- Arm that offsets a vacuum gripper from a robot's last axis and leads the vacuum across.
- Datum: robot axis on the upper face; the gripper's middle is at x −155.
- Adapter above: Ø63 face, four M6 screws from below on Ø50 at 45°, two Ø6 dowels at (0, ±25).
- Ejector on the axis above: M10 x 1 stud, 5.5 long, draws air through it.
- Gripper plate below, from x −40 outward: four M8 threads on Ø60 at 45° round its middle, Ø10 vacuum inlet at the middle.
- A sensor cable is clipped on top in Ø6.6 holes, 58 from the gripper's middle, at 22.5° and 67.5°.
- Nothing may stand out below.
- Load: carton and gripper, 12 kg, doubled for acceleration.
- 100 a year.

Every gram here loads the whole arm, so the paddle is 6061 plate, 15 thick, laser-cut and then milled from both sides. A 63 mm neck matches the adapter and runs into a Ø140 disc over the gripper, with 25 mm fillets.

Pockets 11 deep lighten it from below and leave 4 mm of skin. At the neck's weakest section, where the vacuum's bore meets its groove, 235 N at a lever of 103 mm gives 24 Nm and about 29 MPa.

The vacuum needs no hose. A Ø8.5 cross bore runs from the end face under the ejector's thread and opens into a groove 8 wide and 5 deep, which leads to the gripper's inlet. The groove starts 8 mm inside the gripper plate's edge, so that the plate closes it, with flange sealant round the groove. The bore's mouth is tapped M10 for a plug, as is a through hole at the disc's middle.

Screw heads sit in counterbores. Eight Ø6.6 holes ring the disc; two take the cable's clips.

CAD program (CadQuery, mm):

```python
"""Paddle. Its underside lies at z = 0, so the brief's datum on the upper face is at z = 15."""

import cadquery as cq

ISO_D = 63
ISO_CIRCLE = 50
PADDLE_POCKET_H = 11
PADDLE_T, PADDLE_L, DISC_D, DISC_CIRCLE, SPARE_CIRCLE = 15, 155, 140, 60, 116
CLEAR = {6: 6.6, 8: 9}
COUNTERBORE = {6: 11, 8: 15}


def both(x):
    return (-x, x)


GROOVE_X, GROOVE_W, GROOVE_H = -52, 8, 5  # the vacuum's way under the paddle
PADDLE_POCKETS = [*((-PADDLE_L, y, 24, 32) for y in both(36)), (-PADDLE_L - 36, 0, 32, 24), *((-PADDLE_L / 2 + 17, y, 56, 19) for y in both(18))]


def paddle_outline():
    arm = cq.Workplane(origin=(-PADDLE_L / 2, 0, 0)).slot2D(PADDLE_L + ISO_D, ISO_D).extrude(PADDLE_T)
    disc = cq.Workplane(origin=(-PADDLE_L, 0, 0)).circle(DISC_D / 2).extrude(PADDLE_T)
    return disc.union(arm).edges("|Z").edges("<X").fillet(25)


def air_bore():
    mouth, end = ISO_D / 2, GROOVE_X - 4
    return (
        cq.Workplane("XZ", origin=(0, 0, PADDLE_T / 2))
        .moveTo(mouth + 0.5, 0)
        .lineTo(mouth + 0.5, 10 / 2)
        .lineTo(mouth - 13, 10 / 2)
        .lineTo(mouth - 13, 8.5 / 2)
        .lineTo(end, 8.5 / 2)
        .lineTo(end - 2.55, 0)  # the drill's point
        .close()
        .revolve(360, (0, 0), (1, 0))
    )


def make_paddle():
    groove = (
        cq.Workplane(origin=((GROOVE_X - PADDLE_L) / 2, 0, 0))
        .slot2D(PADDLE_L + GROOVE_X + GROOVE_W, GROOVE_W)
        .extrude(GROOVE_H)
    )
    paddle = paddle_outline().cut(groove)

    for x, y, width, length in PADDLE_POCKETS:
        pocket = (
            cq.Workplane()
            .box(width, length, PADDLE_POCKET_H, centered=(True, True, False))
            .edges("|Z")
            .fillet(6)
            .translate((x, y, 0))
        )
        paddle = paddle.cut(pocket)

    # ISO flange: screws from below, pins and a blind thread from above.
    # A blind thread is drilled three pitches deeper at its core size.
    paddle = (
        paddle.faces("<Z")
        .workplane(origin=(0, 0, 0))
        .polarArray(ISO_CIRCLE / 2, 45, 360, 4)
        .cboreHole(CLEAR[6], COUNTERBORE[6], 6.5)
        .faces(">Z")
        .workplane(origin=(0, 0, PADDLE_T))
        .pushPoints([(0, y) for y in both(ISO_CIRCLE / 2)])
        .hole(6, 7)
        .faces(">Z")
        .workplane(origin=(0, 0, PADDLE_T))
        .cboreHole(10 - 1, 10, 7, 7 + 3 * 1)
    )

    # Disc: screws, spare holes and the central thread
    disc_centre = (-PADDLE_L, 0, PADDLE_T)
    paddle = (
        paddle.faces(">Z")
        .workplane(origin=disc_centre)
        .polarArray(DISC_CIRCLE / 2, 45, 360, 4)
        .cboreHole(CLEAR[8], COUNTERBORE[8], 8.5)
        .faces(">Z")
        .workplane(origin=disc_centre)
        .polarArray(SPARE_CIRCLE / 2, 22.5, 360, 8)
        .hole(CLEAR[6])
        .faces(">Z")
        .workplane(origin=disc_centre)
        .hole(10)
    )

    return paddle.cut(air_bore())


result = make_paddle()
```
